Small sheet-metal parts of up to 300 g are picked by a robot with this cup. They are lightly oiled and may lie about 3 degrees off level.

Requirements, with the lip's plane as datum and the holder above:
- At -80 kPa, the theoretical pull must be four times the weight.
- The landing spot is 20 mm across.
- Above is the holder's flat underside, a 16 mm hexagon with a 5 mm counterbore.
- A hollow screw holds the cup from inside: 4.9 mm shoulder, 7 mm head, 1.5 mm high, its bearing edge rounded by 0.4 mm. The head stops 4 mm below the holder.
- The rubber in between is the only gasket and should be squeezed by 10 to 20%.
- Height up to 18 mm.
- Workshop air, 0 to 60 °C.
- Quantity: 20,000 a year.

Oil decides the rubber: nitrile, at 55 Shore A.

The pull asked for is 4 × 0.3 × 9.81 = 11.8 N, or a 13.7 mm sealed circle. The 16.5 mm lip seals on 15.5 mm and gives 15.1 N, with room to spare on the landing spot.

For parts that lie askew, the cup has a waist of 10 mm diameter between the skirt and the 13 mm neck. With a 7.2 mm throat inside, the wall there is 1.4 mm, so the short skirt can tilt while the neck stays firm on the holder. The angle it reaches is to be tested.

The waist is an undercut, so the compression mould splits there.

The web is 4.7 mm thick and is clamped to 4 mm, a squeeze of 15%. Its hole is 4% under the screw's shoulder and grips it. The head sits in a 7.8 mm recess with a matching rounded corner. Overall height is 12.5 mm.

The model, in CadQuery:

```python
"""Suction cup 16."""

import cadquery as cq

LEAD_IN = 0.3
SQUEEZE = 0.7
M4 = dict(seat_d=5, grip=4, edge_r=0.4)
PILOT_PLAY = 0.1
WEB_STRETCH = 0.04                          # the cup's hole is this much under the shoulder
INNER_R, RECESS_H = 0.5, 1.3
CUP_16 = dict(lip_d=16.5, lip_h=0.5, neck_d=13, height=12.5, waist_d=10, root_z=2.6, waist_z=3.4, neck_z=4.3, edge=0.5,
              land=0.5, ceiling_d=8.4, ceiling_z=1.8, throat_d=7.2, recess_d=7.8, washer=0)


def web_level(c, screw):
    """The underside of the cup's web, before it is squeezed."""
    return c["height"] - (screw["grip"] - c["washer"] + SQUEEZE)


def cup_inside(c, screw):
    """From the top down to the lip: the chamfered screw hole, the head's recess, the throat and the skirt."""
    hole = (screw["seat_d"] - PILOT_PLAY) / 2 * (1 - WEB_STRETCH)
    web_z, recess, throat = web_level(c, screw), c["recess_d"] / 2, c["throat_d"] / 2
    return [(hole + LEAD_IN, c["height"]), (hole, c["height"] - LEAD_IN), (hole, web_z + LEAD_IN), (hole + LEAD_IN, web_z),
            (recess, web_z), (recess, web_z - RECESS_H), (throat, web_z - RECESS_H - (recess - throat)),
            (throat, c["ceiling_z"]), (c["ceiling_d"] / 2, c["ceiling_z"]), (c["lip_d"] / 2 - c["land"], 0)]


def corners_at(first, *others):
    selector = cq.selectors.NearestToPointSelector((*first, 0))
    for point in others:
        selector = selector + cq.selectors.NearestToPointSelector((*point, 0))
    return selector


c = CUP_16

lip, neck, waist = c["lip_d"] / 2, c["neck_d"] / 2, c["waist_d"] / 2
section = (
    cq.Sketch()
    .polygon([(lip, 0), (lip, c["lip_h"]), (waist, c["root_z"]), (waist, c["waist_z"]), (neck, c["neck_z"]),
              (neck, c["height"]), *cup_inside(c, M4), (lip, 0)])
    .vertices(corners_at((waist, c["root_z"]), (neck, c["neck_z"]), (neck, c["height"])))
    .fillet(c["edge"])
    .reset()
    .vertices(corners_at((c["recess_d"] / 2, web_level(c, M4))))
    .fillet(M4["edge_r"])
    .reset()
    .vertices(corners_at((c["throat_d"] / 2, c["ceiling_z"])))
    .fillet(INNER_R)
    .reset()
)
cup = cq.Workplane("XZ").placeSketch(section).revolve(360, (0, 0, 0), (0, 1, 0))

result = cup
```
